Between the 400 V winding and the 10 kV winding of a transformer coil, this solid layer must break up an 11 mm oil gap that is tested with a 75 kV impulse, while leaving at least 3.5 mm on each side for cooling oil to rise. From the coil's axis, the inner winding's surface has a radius of 134 mm and the outer winding's bore 145 mm; on one side both leave their circles tangentially at ±42° and run to a flat, 60 mm wide, which lies at 146 mm with the inner winding's lead bar on it and at 157 mm on the outer winding. The high-voltage turns reach from 25 to 495 mm above the coil's lower end, the low-voltage foil from 10 to 510 mm, and the coil is 520 mm high; 1,800 coils are made a year.

Oil alone across 11 mm could break down in one long path. A solid wall in the middle splits it into two short ones. At 3 mm thick it leaves 4 mm of oil on each side.

The shape follows the windings at an even distance: radii of 138 and 141 mm, then two straight flanks to a flat at 150 and 153 mm. The bends beside the flat have radii of about 25 mm inside and 28 mm outside. Thin pressboard, wrapped in several turns and gummed, takes them without cracking, which a stiff 3 mm board would not. Wrapping also leaves no straight seam through the wall, and needs no mould.

The barrier runs the coil's full 520 mm. It so stands 25 mm beyond the high-voltage turns and 10 mm beyond the foil at both ends, and a discharge has to creep round its edge instead of jumping across.

The part in FreeCAD (millimetres):

```python
"""Barrier."""

from math import cos, radians, sin, tan

import FreeCAD as App
import Part
from FreeCAD import Vector

coil_height = 520
duct = 4
lv_outer_r = 134
hv_inner_r = 145
bar_width = 60
bar_t = 8
flank_angle = 42
hv_bulge = 2 * bar_t - duct


def turn_outline(r, bulge):
    """A turn leaves its circle along two straight flanks, and lies flat for the width of the lead bars."""
    angle, nose = radians(flank_angle), r + bulge
    x, y, corner = r * cos(angle), r * sin(angle), (r - nose * cos(angle)) / sin(angle)
    radius = (corner - bar_width / 2) / tan(angle / 2)

    # Rounded corner: end on the flat, middle, end on the flank
    (x0, y0), (x1, y1), (x2, y2) = [
        (nose - radius + radius * cos(a), bar_width / 2 + radius * sin(a))
        for a in (0, angle / 2, angle)
    ]
    edges = [
        Part.Arc(Vector(x, y, 0), Vector(-r, 0, 0), Vector(x, -y, 0)).toShape(),
        Part.LineSegment(Vector(x, -y, 0), Vector(x2, -y2, 0)).toShape(),
        Part.Arc(Vector(x2, -y2, 0), Vector(x1, -y1, 0), Vector(x0, -y0, 0)).toShape(),
        Part.LineSegment(Vector(x0, -y0, 0), Vector(x0, y0, 0)).toShape(),
        Part.Arc(Vector(x0, y0, 0), Vector(x1, y1, 0), Vector(x2, y2, 0)).toShape(),
        Part.LineSegment(Vector(x2, y2, 0), Vector(x, y, 0)).toShape(),
    ]
    return Part.Face(Part.Wire(edges))


def layers(inner, outer, bulge):
    return turn_outline(outer, bulge).cut(turn_outline(inner, bulge))


barrier = layers(lv_outer_r + duct, hv_inner_r - duct, hv_bulge).extrude(Vector(0, 0, coil_height))

result = barrier
Part.show(result)
```
